Please design the ring that separates the two metal ends of a vacuum capacitor. It holds off 5 kV, with vacuum inside and cabinet air at 1 bar outside.

Heights are from its lower end. The lower copper cup has a lip 82 mm outside and 0.8 mm thick, which ends at 1.0 mm. The upper copper cup has a flat foot 85.5 mm across, seated at 34.5 mm. Below that foot a pilot reaches down 0.8 mm, 80.6 mm outside, with a 0.25 mm radius at its root.

Both joints are made at about 800 °C, where each cup has grown about 0.62 mm in radius. The ring must centre both cups.

Moving metal inside is 74.5 mm across. Keep within 95 mm outside. Yearly need: 2,000.

Alumina insulates, seals and survives 800 °C, where sealing glass would soften. The ring is pressed and fired, then ground where the cups sit. Silver-copper brazing filler does not wet bare alumina, so the floor of the lower recess and the upper end face are then metallised with molybdenum-manganese and nickel-plated.

It is 86 mm outside with a 77 mm bore, which clears the moving metal by 1.25 mm a side. Air pressure puts only 0.1 × 43/4.5 = 1 MPa into the 4.5 mm wall. The outer surface is 34.5 mm long, so 5 kV is 0.145 kV/mm in air.

Each end has a recess 1 mm deep, 82.8 mm across below and 81.4 mm above. That leaves 0.4 mm a side when cold. At brazing heat the copper has grown 0.62 mm and the alumina 0.25 mm, which takes up 0.37 mm of it, so the cups centre themselves without forcing the ceramic. A 0.3 mm chamfer on the upper recess clears the radius at the pilot's root.

The part in OpenSCAD (millimetres):

```openscad
// Insulator. stock: what is left on the ends and in their recesses for grinding.

$fn = 192;

BREAK = 0.3;  // chamfer on the upper recess
CUP_D = 82;
CUP_BORE = 79;
CERAMIC_D = 86;
CERAMIC_H = 34.5;
CERAMIC_CHAMFER = 0.3;
CERAMIC_BORE = 77;
LIP_T = 0.8;
RECESS_H = 1;
RECESS_PLAY = 0.8;
PILOT_D = CUP_BORE + 2 * LIP_T;

stock = 0;

ends = [-stock, CERAMIC_H + stock];
floors = [RECESS_H - stock, CERAMIC_H - RECESS_H + stock];
lower_d = CUP_D + RECESS_PLAY - 2 * stock;
upper_d = PILOT_D + RECESS_PLAY - 2 * stock;
upper_break = BREAK + stock;  // clears the radius at the root of the upper cup's pilot at brazing heat
chamfer = CERAMIC_CHAMFER + stock;

module tube() {
    rotate_extrude()
        polygon([
            // outside, from the lower end up
            [lower_d / 2, ends[0]],
            [CERAMIC_D / 2 - chamfer, ends[0]],
            [CERAMIC_D / 2, ends[0] + chamfer],
            [CERAMIC_D / 2, ends[1] - chamfer],
            [CERAMIC_D / 2 - chamfer, ends[1]],
            // upper recess
            [upper_d / 2 + upper_break, ends[1]],
            [upper_d / 2, ends[1] - upper_break],
            [upper_d / 2, floors[1]],
            // bore
            [CERAMIC_BORE / 2 + chamfer, floors[1]],
            [CERAMIC_BORE / 2, floors[1] - chamfer],
            [CERAMIC_BORE / 2, floors[0] + chamfer],
            [CERAMIC_BORE / 2 + chamfer, floors[0]],
            // lower recess
            [lower_d / 2, floors[0]]
        ]);
}

tube();
```
